Please design the output flange of a small robot, the face to which customers bolt their tools. 1,500 a year, indoors, with tools changed often.

Take the tool face as z = 0. It follows ISO 9409-1-31.5-4-M5: four M5 on a 31.5 mm circle, a 5 mm H7 pin hole on the same circle, a 40 mm h8 pilot and a 20 mm H7 recess.

Behind it, the last reducer's output ring ends at z = -11.5. It is 53 mm across, with eight M3 threads on a 46 mm circle and a 39 mm bore. That bore is 3 mm deep, with a narrower opening in its floor. A spinning cam lies in that opening, 3.5 mm behind the ring's face. The reducer is greased, and the grease must stay in. A 3 mm radial gauge hole is needed for setting zero.

Loads: 90 N at the face in any direction, and 10 N m of twist.

Tools are screwed on and off for years, so the threads should be steel. C45 is turned with face, pilot and recess in one chucking, which keeps them true to each other, then drilled and blackened.

A 54 mm disc, 4 mm thick, lies on the reducer's ring. Its eight screws carry 10 ÷ (0.023 × 8) = 54 N each. Their heads fit between the 40 mm pilot and the disc's edge, and stay below the tool face.

A spigot centres the flange in the 39 mm bore. It goes in 2.8 mm, which leaves 0.2 mm to the bore's floor and 0.7 mm to the cam. A groove in it takes an O-ring of 1 mm cord against the grease. For the same reason the middle is solid: the recess is 4 mm deep and the M5 holes are blind, with 8 mm of thread. The gauge hole enters the pilot's side at z = -4.

CAD program (CadQuery, mm):

```python
"""Tool flange."""

import cadquery as cq

FLANGE_X = 75
PITCH = {2.5: 0.45, 3: 0.5, 4: 0.7, 5: 0.8, 6: 1, 8: 1.25, 12: 1, 16: 1.5, 24: 1.5}
TAP_DRILL = {2.5: 2.05, 3: 2.55, 4: 3.3, 5: 4.2, 6: 5, 8: 6.8}
CLEARANCE = {2.5: 2.9, 3: 3.4, 4: 4.5, 5: 5.5, 8: 9}
CLOSE_FIT = 0.01
FLAT_14 = dict(length=17.5, n=8, out_pcd=46, pilot=39)
PILOT_GROOVE = (0.75, -1.8, 1.3)
SEAM_GAUGE = (3, 4)
A6_SEAT_X = 46
ISO_PCD, ISO_PILOT, ISO_RECESS, ISO_PIN = 31.5, 40, (20, 4), (5, 6)
FLANGE_DISC = (54, 4)

A6_OUTPUT_X = A6_SEAT_X + FLAT_14["length"]
FLANGE_BACK = A6_OUTPUT_X - FLANGE_X


def spun(points):
    """A turned solid, from (radius, z) points."""
    return cq.Workplane("XZ").polyline(points).close().revolve(360, (0, 0, 0), (0, 1, 0))


def drilled(d, depth, tip=0.36):
    """A blind hole below z = 0; tip: the drill's point, in radii."""
    r = d / 2
    return spun([(0, 0), (r, 0), (r, -depth), (0, -depth - tip * r)])


def tapped(m, depth):
    r, core = m / 2, TAP_DRILL[m] / 2
    tap_drill_depth = depth + 2 * PITCH[m]
    return spun([(0, 0), (r, 0), (r, -depth), (core, -depth), (core, -tap_drill_depth), (0, -tap_drill_depth - 0.36 * core)])


edge = 0.4
end = 0
bottom = FLANGE_BACK - 2.8
disc_top = FLANGE_BACK + FLANGE_DISC[1]
back_r = (FLAT_14["pilot"] - CLOSE_FIT) / 2
disc_r = FLANGE_DISC[0] / 2
front_r = (ISO_PILOT - 0.02) / 2
recess_r = ISO_RECESS[0] / 2

# the O-ring's groove in the pilot that enters a reducer's output
groove_r = FLAT_14["pilot"] / 2 - PILOT_GROOVE[0]
groove_low = FLANGE_BACK + PILOT_GROOVE[1]
groove_high = groove_low + PILOT_GROOVE[2]

piece = spun([
    (0, bottom),
    (back_r - edge, bottom),
    (back_r, bottom + edge),
    (back_r, groove_low),
    (groove_r, groove_low),
    (groove_r, groove_high),
    (back_r, groove_high),
    (back_r, FLANGE_BACK),
    (disc_r - edge, FLANGE_BACK),
    (disc_r, FLANGE_BACK + edge),
    (disc_r, disc_top - edge),
    (disc_r - edge, disc_top),
    (front_r, disc_top),
    (front_r, end - edge),
    (front_r - edge, end),
    (recess_r + edge, end),
    (recess_r, end - edge),
    (recess_r, -ISO_RECESS[1]),
    (0, -ISO_RECESS[1]),
])

# tool screws
tool_screw = tapped(5, 8).translate((ISO_PCD / 2, 0, 0))
for k in range(4):
    piece = piece.cut(tool_screw.rotate((0, 0, 0), (0, 0, 1), 360 * (k + 0.5) / 4))

# A6 gauge hole: a radial mastering hole beside a turning seam
gauge_hole = drilled(*SEAM_GAUGE, tip=0.58).rotate((0, 0, 0), (1, 0, 0), 90)
piece = piece.cut(gauge_hole.translate((0, -ISO_PILOT / 2, -4)))

# tool pin
piece = piece.cut(drilled(*ISO_PIN).translate((0, ISO_PCD / 2, 0)))

# reducer screws
reducer_screws = (
    cq.Workplane("XY", origin=(0, 0, FLANGE_BACK))
    .polarArray(FLAT_14["out_pcd"] / 2, 180 / FLAT_14["n"], 360, FLAT_14["n"])
    .circle(CLEARANCE[3] / 2)
    .extrude(FLANGE_DISC[1])
)
piece = piece.cut(reducer_screws)

result = piece
```
